Housing and reflector for the lamps under a plasma chamber; 24 a year. Heights are from its underside, angles from x.

- Lamps: three of 1000 W along x, 118 long, 23 apart. Holders reach x = ±69, y = ±30 and stand 23 high; M3 screws at x = ±64.5, 6 mm terminals at ±57.5.
- Above, at 46: window clamp with 120 opening. M4 screws on R88.5 at 15°, 135°, 255° pass through into the chamber.
- Below: terminal blocks, M4, R68 at −47° and −133°; cut-out, M4 at (0, −66); earth, M5 at (0, 66).
- Wiring cover: 166.2 inside, overlaps 12 mm; M4 at height 6, from 55° every 90°.
- Water: 4.5 L/min, 4 bar, through a welded disc 76 across; ports on R27 at −5° and −75°.
- A pump flange stands at y = −93.

Three kilowatts of lamps need a reflector that is itself cooled. The house is turned from 6061-T6 bar, which conducts heat well, welds to the water disc and takes a polish inside.

The bore is 156 mm. The holders' corners reach √(69² + 30²) = 75.2 mm, so 2.8 mm remains. The floor is 14 mm thick: a water channel 7 mm deep leaves 7 mm above it, and the threads for terminals, cut-out and earth end inside the metal.

The channel is 13 mm wide and runs 290° round R27 from port to port, so little water can take the short way. If it took all the lamps' heat, it would warm by 3000/(0.075 × 4190) = 9.5 K.

The lower side is 166 mm across and slips into the wiring cover with 0.1 mm of play all round. The flange above is 16 mm thick and carries the three long screws. A full R93 edge would just meet the pump flange, with no play, between heights 42 and 46, and would jam if either part came out slightly large or off centre. So the edge has a flat at y = −92, 27 mm wide, which leaves 1 mm; in its screw holes the house can shift by 0.25 mm. The window clamp has the same R93 edge, and its designer is asked for the same flat.

The part in FreeCAD (millimetres):

```python
"""Lamp house."""

import FreeCAD as App
import Part
from FreeCAD import Vector
from math import cos, radians, sin

UP = Vector(0, 0, 1)
CLEARANCE = {3: 3.4, 4: 4.5}
COARSE = {4: 0.7, 5: 0.8}
SHEET = 1.5
HOUSE_R, HOUSE_BORE, HOUSE_H, HOUSE_FLOOR, LAMP_L, LAMP_SPACING = 93, 78, 46, 14, 118, 23
HOUSE_FLANGE = 16
HOUSE_FLAT = 92  # from the axis; leaves 1 to the pump flange
HOUSE_SIDE = HOUSE_BORE + 5
LAMP_BLOCK = (34, 12, 14)
LAMP_BLOCK_R = 68
TERMINAL_COVER_R = HOUSE_SIDE + 0.1
TERMINAL_LAP = 12
WATER_R = 27
WATER_W = 13
WATER_DEEP = 7
WATER_PORTS = (-5, -75)
LUG_T = 1


def polar(r, angle, z=0):
    return Vector(r * cos(radians(angle)), r * sin(radians(angle)), z)


def arc(a, b, c):
    return Part.Arc(a, b, c).toShape()


def bore(d, depth, point, way=UP):
    return Part.makeCylinder(d / 2, depth, point, way)


def tap(d, length, point, way=UP):
    """A tapped hole for a screw, four pitches deeper than its tip."""
    return bore(d, length + 4 * COARSE[d], point, way)


def make_body():
    """The house turned about z, with a rounded corner at the floor."""
    radius = 2
    x, z = HOUSE_BORE - radius, HOUSE_FLOOR + radius
    start, end = Vector(HOUSE_BORE, 0, z), Vector(x, 0, HOUSE_FLOOR)
    middle = Vector(x + radius * cos(radians(45)), 0, z - radius * sin(radians(45)))
    outside = Part.makePolygon([
        end,
        Vector(0, 0, HOUSE_FLOOR),
        Vector(0, 0, 0),
        Vector(HOUSE_SIDE, 0, 0),
        Vector(HOUSE_SIDE, 0, HOUSE_H - HOUSE_FLANGE),
        Vector(HOUSE_R, 0, HOUSE_H - HOUSE_FLANGE),
        Vector(HOUSE_R, 0, HOUSE_H),
        Vector(HOUSE_BORE, 0, HOUSE_H),
        start,
    ])
    section = Part.Face(Part.Wire(outside.Edges + [arc(start, middle, end)]))
    return section.revolve(Vector(0, 0, 0), UP, 360)


def make_channel():
    """A round-ended slot along an arc."""
    first, last = WATER_PORTS[0], 360 + WATER_PORTS[1]
    middle = (first + last) / 2
    inner, outer = WATER_R - WATER_W / 2, WATER_R + WATER_W / 2
    first_tip = polar(WATER_R, first) + polar(WATER_W / 2, first - 90)
    last_tip = polar(WATER_R, last) + polar(WATER_W / 2, last + 90)
    course = Part.Wire([
        arc(polar(outer, first), polar(outer, middle), polar(outer, last)),
        arc(polar(outer, last), last_tip, polar(inner, last)),
        arc(polar(inner, last), polar(inner, middle), polar(inner, first)),
        arc(polar(inner, first), first_tip, polar(outer, first)),
    ])
    return Part.Face(course).extrude(UP * WATER_DEEP)


def make_lamp_house():  # polished inside as the reflector
    house = make_body()
    cuts = [make_channel()]  # for the cooling water

    # flat on the flange, beside the pump flange
    cuts.append(Part.makeBox(2 * HOUSE_R, HOUSE_R, 2 * HOUSE_H, Vector(-HOUSE_R, -HOUSE_FLAT - HOUSE_R, 0)))

    # house screws
    for angle in (15, 135, 255):
        cuts.append(bore(CLEARANCE[4], 30, polar(HOUSE_R - 4.5, angle, HOUSE_H - HOUSE_FLANGE)))

    # cut-out stud
    cuts.append(tap(4, 6, Vector(0, -66, 0)))

    # terminal cover screws
    for angle in (55, 145, 235, 325):
        cuts.append(tap(4, 8, polar(TERMINAL_COVER_R + SHEET, angle, TERMINAL_LAP / 2), polar(-1, angle)))

    # house earth
    cuts.append(tap(5, 8, Vector(0, 66, -LUG_T)))

    # lamp blocks, live and neutral
    for s in (1, -1):
        cuts.append(tap(4, 20, polar(LAMP_BLOCK_R, 43 * s - 90, -LAMP_BLOCK[2])))

    # lamp holders: a screw and a terminal at each end of each lamp
    for k in (-1, 0, 1):
        for side in (1, -1):
            y = k * LAMP_SPACING
            cuts.append(bore(CLEARANCE[3], 20, Vector(side * (LAMP_L / 2 + 5.5), y, 0)))
            cuts.append(bore(6.5, HOUSE_FLOOR + 6, Vector(side * (LAMP_L / 2 - 1.5), y, -6)))

    return house.cut(cuts).removeSplitter()


result = make_lamp_house()
Part.show(result)
```
